A rolling cage turns on a fixed carbon tube, 5.95 mm outside and 4 mm inside, with a solid plug bonded into each end. On each side of each of its two bearings something must stop the cage sliding along the tube, four places in a craft and 20 pieces a year. It bears on a PTFE washer, 12 mm across and 0.5 mm thick. The position has to be set at assembly to leave 0.4 mm of end float, and released again when the cage comes off. A knock on the cage's end can push along the tube with about 40 N. At the outer places only 7.8 mm of tube is left beyond the washer. Every gram counts.

A plain ring with set screws can be put anywhere along the tube, which is what setting the float needs. It is turned from polycarbonate at about 1 g; the same ring in aluminium would weigh more than twice that.

The outside is 15 mm, so the whole 12 mm washer is backed. The length of 6 mm fits the last 7.8 mm of tube. The bore is 6 mm and slides over the 5.95 mm tube by hand.

Two M3 holes are tapped at right angles to each other, so both screws press the tube into the opposite side of the bore. The wall is 4.5 mm thick. That gives a 4 mm screw thread over its whole length in the soft material, and its end stays below the surface. The turned edges have 0.4 mm chamfers.

The part in build123d (millimetres):

```python
"""Collar."""

from build123d import *

BUSH_BORE = 6
COLLAR_D, COLLAR_L, COLLAR_BORE = 15, 6, BUSH_BORE
COLLAR_SCREW_D = 3
COLLAR_SCREWS = (0, 90)
EDGE = 0.4  # chamfer of turned edges
UP = (Align.CENTER, Align.CENTER, Align.MIN)


def tube(outside, bore, length, edge=0.0):
    with BuildPart() as part:
        Cylinder(outside / 2, length, align=UP)
        Cylinder(bore / 2, length, align=UP, mode=Mode.SUBTRACT)
        if edge:
            chamfer(part.edges().filter_by(GeomType.CIRCLE), edge)
    return part.part


def collar_seats(radius):
    return [Rot(0, 0, angle) * Plane.YZ.location * Pos(0, COLLAR_L / 2, radius) for angle in COLLAR_SCREWS]


with BuildPart() as collar:
    add(tube(COLLAR_D, COLLAR_BORE, COLLAR_L, EDGE))
    with Locations(*collar_seats(0)):
        Cylinder(COLLAR_SCREW_D / 2, COLLAR_D, align=UP, mode=Mode.SUBTRACT)

result = collar.part
```
